This is the hot chamber of a vacuum furnace, open at the bottom and heated from outside; 50 a year. Heights are from its foot. The foot rests on a 0.5 mm PTFE ring with a bore of 238.4 mm, and seals on an O-ring of 230 mm mean diameter, 5 mm cord. A split ring with a 254.5 mm bore centres it. A clamp holds it down through a soft O-ring of 245 mm mean diameter; the clamp's face is at 10.5 mm and its bore above that is 233 mm. Inside stand a cooled lip, 214 mm across and 20 mm high, and a gas tube that reaches 105.5 mm from the axis up to 285 mm. The heater's roof is at 344 mm. The chamber sees full vacuum at 900 °C, and 1200 °C with gas inside at up to 0.02 MPa above the room. It must not contaminate the load.

Heat has to pass through the wall, and the wall has to hold its shape against the atmosphere at 900 °C. Quartz glass does both, stays clean, and hardly expands, so it survives a hot top above a cooled foot.

The tube is 230 mm outside and 218 mm inside, which clears the lip by 2 mm and the clamp by 1.5 mm. With a 6 mm wall, vacuum gives 0.1 × 115 / 6 = 1.9 MPa of compression, which glass bears well; gas inside gives only 0.4 MPa of tension.

At 1200 °C, though, quartz glass creeps. Its viscosity is then about 10^12 Pa·s, so 0.4 MPa widens the tube by 0.4 × 10^6 / (4 × 10^12) = 10^-7 of its size a second, or 0.04 mm an hour on the radius. The chamber cannot hold 0.02 MPa at that heat for long: after some 35 hours the clamp would no longer lift off over it. No cure lies within the brief. A wall that filled all 9.5 mm between lip and clamp would slow the creep by little more than a third, and alumina, which hardly creeps at this heat, would crack between its hot top and its cooled foot.

So the chamber has to be replaced once the tube measures 232 mm outside, and the lead engineer must choose how soon that is. If the gas may stay at 0.02 MPa, it is after 25 hours at 1200 °C. If the furnace's instructions limit the gas to 0.002 MPa above the room when hotter than 1100 °C, it is after 250 hours. The outlet must then stay fully open, as the furnace's dial gauge is too coarse to show so little.

The top is domed to a 230 mm radius with a 30 mm knuckle, as a flat end would bend and put the glass in tension. The straight bore reaches 291 mm, above the gas tube. Overall height is 340 mm.

The rim, 254 mm across and 10 mm thick, gives seal and clamp their faces. A glass shop domes a tube in the flame, tools the rim, anneals it, then grinds the sealing face and the rim's edge.

The model, in build123d:

```python
"""Quartz bell."""

from build123d import *

BELL_OD = 230
BELL_ID = 218
BELL_H = 340
BELL_RIM_D = 254
BELL_RIM_T = 10
BELL_WALL, BELL_CROWN_R, BELL_KNUCKLE_R = (BELL_OD - BELL_ID) / 2, BELL_OD, 30


def within(places, spots):
    return [p * s for p in places for s in spots]


def sunk(places, depth):
    return within(places, [Pos(0, 0, -depth)])


CUT = Mode.SUBTRACT
UP = (Align.CENTER, Align.CENTER, Align.MIN)
HERE = [Location()]


def disc(d, z0, z1, places=HERE, mode=Mode.ADD):
    with Locations(*sunk(places, -z0)):
        Cylinder(d / 2, z1 - z0, align=UP, mode=mode)


wall, crown, knuckle = BELL_WALL, BELL_CROWN_R, BELL_KNUCKLE_R
with BuildPart() as p:
    disc(BELL_RIM_D, 0, BELL_RIM_T)
    for less, mode in ((0, Mode.ADD), (wall, CUT)):
        with BuildSketch(Plane.XZ) as section:
            with Locations((0, BELL_H - crown)):
                Circle(crown - less)
            Rectangle(BELL_OD / 2 - less, BELL_H, align=Align.MIN, mode=Mode.INTERSECT)
            fillet(section.vertices().group_by(Axis.X)[-1].sort_by(Axis.Y)[-1], knuckle - less)
        revolve(axis=Axis.Z, mode=mode)

result = p.part
```
